In our engine bay the fan must draw fresh air through the cooler and not hot air from round the engine. We need a partition in the plane of the cooler's inner face.

Measure u rearward from the fire wall and v up from the deck. The roof is at v 797.5 and the tail cover's skin at u 398. That skin stands at about 45 degrees to the partition, and runs rearward on the engine side. A fillet weld joins the foot of the fire wall to the deck. The cooler covers u 15 to 300 and v 108 to 548, with M6 threads at u 50 and 270, v 117 and 539. Its fan shroud stands out of that face over u 20 to 300, v 198 to 478.

Hoses up to 26 mm thick leave the face at (53, 158), (135, 158), (185, 506) and (265, 503). A 6 mm coolant line crosses at (115, 568), in a grommet for a 22 mm hole. It is hot and it vibrates. Two a year.

The partition carries only the fan's slight pressure and its own 3.6 kg, so one flat sheet of 2.28 mm DC01 does, laser-cut and painted. It needs no bends.

It reaches from u 1 to 397 and v 1 to 796.5, about 1 mm short of the fire wall, deck, roof and tail cover, so its steel edges go in without rubbing on them. A square corner at u 1, v 1 would run 5.7 mm into a weld with 10 mm legs at the foot of the fire wall. So that corner is cut off at 45 degrees, 12 mm along each edge, which clears such a weld by 2.8 mm.

One window, u 19 to 301 and v 126 to 530, passes the shroud and all four hoses. The cooler can then be fitted with its hoses in any order. The sheet laps the cooler by 18 mm above and below, where four 6.6 mm holes take the M6 screws. At the tail side the window is 1 mm wider than the cooler, and I accept that slot as a small leak. The 1 mm gap round the sheet's edge would be a bigger one, which I do not accept: over 2380 mm it would let hot air back through about 24 cm², against 4 cm² at the slot. So a self-adhesive strip of NBR foam, which stands oil and diesel, 15 wide and 5 thick, closes the gap. Along the fire wall, deck and roof it goes on the engine side, standing 3 mm past the edge. Its other 12 mm cover the cut corner too. The tail cover's skin slants away from that side and is 3.6 mm off the edge there, so along it the strip goes on the cooler's side, flush with the edge, where the skin squeezes its outer corner by 2.5 mm. The strip is bought by the metre and stuck on after painting, and the foam gives as the sheet goes in. The model shows the bare sheet.

In the sheet's plane the deck ends at u 372, so over the last 25 mm the strip has nothing to seal on, and hot air could pass under the sheet. I ask the deck's designer for a lip there, flush with the deck's top, out to the tail cover's skin and 15 mm to each side of the sheet. Without it that corner stays open.

The coolant line has its own 22.3 mm hole above the window.

The model, in build123d:

```python
"""Air baffle. It shuts the inlet side off from the engine bay, so that the fan draws only fresh air through the cooler.

Drawn in the robot's coordinates, in mm: the brief's u is -175 - x and its v is z - 451.75. The cooler's inner face is y = -355, and the engine lies toward +y.
A self-adhesive foam strip, 15 x 5, goes round the edge after painting: on the engine side, 3 past the edge, along the fire wall, deck and roof; on the cooler's side, flush, along the tail cover. It is not drawn.
"""

import math
from collections import namedtuple
from build123d import *

Eye = namedtuple("Eye", "x y r")  # an outline runs round this centre
SHEET = 2.28
T13 = 12.7
T32 = 31.75
CLEAR = {4: 4.5, 5: 5.5, 6: 6.6, 8: 9, 10: 11, 12: 13.5, 16: 17.5, 20: 22}
DECK_Z = 420
TAIL_R = 660
FLOOR, ROOF = DECK_Z + T32, 1262
EAVES = ROOF - T13
FIRE_X = -175
TAIL_ARC = 44.5
FAN = (-335, 790)
COOLER_BACK = -355
BAFFLE_SCREWS, BAFFLE_PORT = [(FAN[0] + x, z) for x in (-110, 110) for z in (569, 991)], (-290, 1020)
PANEL_HOLE = 22.3
WELD_CUT = 12  # along each edge, off the corner that would meet the weld at the fire wall's foot


def turn(point, degrees):
    a = math.radians(degrees)
    return (point[0] * math.cos(a) - point[1] * math.sin(a), point[0] * math.sin(a) + point[1] * math.cos(a))


def bearing_to(a, b):
    return math.degrees(math.atan2(b[1] - a[1], b[0] - a[0]))


def outline(*corners):
    """A face, anticlockwise through corners (x, y), rounded corners (x, y, radius) and Eyes."""
    lines = []
    for a, b in zip(corners, corners[1:] + corners[:1]):
        ra, rb = (c.r if isinstance(c, Eye) else 0 for c in (a, b))
        angle = bearing_to(a, b) - math.degrees(math.asin((rb - ra) / math.dist(a[:2], b[:2])))
        out = Vector(turn((0, -1), angle))
        lines.append([Vector(a[:2]) + out * ra, Vector(b[:2]) + out * rb, Vector(turn((1, 0), angle))])
    arcs = []
    for corner, before, after in zip(corners, lines[-1:] + lines, lines):
        if len(corner) == 3:
            if not isinstance(corner, Eye):
                back = corner[2] * math.tan(math.radians(before[2].get_angle(after[2])) / 2)
                before[1], after[0] = before[1] - before[2] * back, after[0] + after[2] * back
            arcs.append(Edge.make_tangent_arc(before[1], before[2], after[0]))
    face = Face(Wire.combine(arcs + [Edge.make_line(a, b) for a, b, _ in lines if (b - a).length > 1e-6])[0])
    return face if face.normal_at().Z > 0 else -face


def box_outline(x0, x1, y0, y1, *radius):
    return outline((x0, y0, *radius), (x1, y0, *radius), (x1, y1, *radius), (x0, y1, *radius))


def holes(d, points):
    with Locations(*[tuple(p) for p in points]):
        Circle(d / 2, mode=Mode.SUBTRACT)


def flank(y, out=0):
    """The point at y on one of the tail's two straight flanks, or so far outside it."""
    return (abs(y) * math.tan(math.radians(TAIL_ARC)) - (TAIL_R + out) / math.cos(math.radians(TAIL_ARC)), y)


with BuildPart() as baffle:
    with BuildSketch(Plane.XZ.offset(-COOLER_BACK)):
        rear, front, low, top = flank(COOLER_BACK, -SHEET - 1)[0], FIRE_X - 1, FLOOR + 1, EAVES - 1
        add(outline((rear, low), (front - WELD_CUT, low), (front, low + WELD_CUT), (front, top), (rear, top)))
        add(box_outline(FAN[0] - 141, FAN[0] + 141, 578, 982, 6), mode=Mode.SUBTRACT)
        holes(CLEAR[6], BAFFLE_SCREWS)
        holes(PANEL_HOLE, [BAFFLE_PORT])
    extrude(amount=-SHEET)

result = baffle.part
```
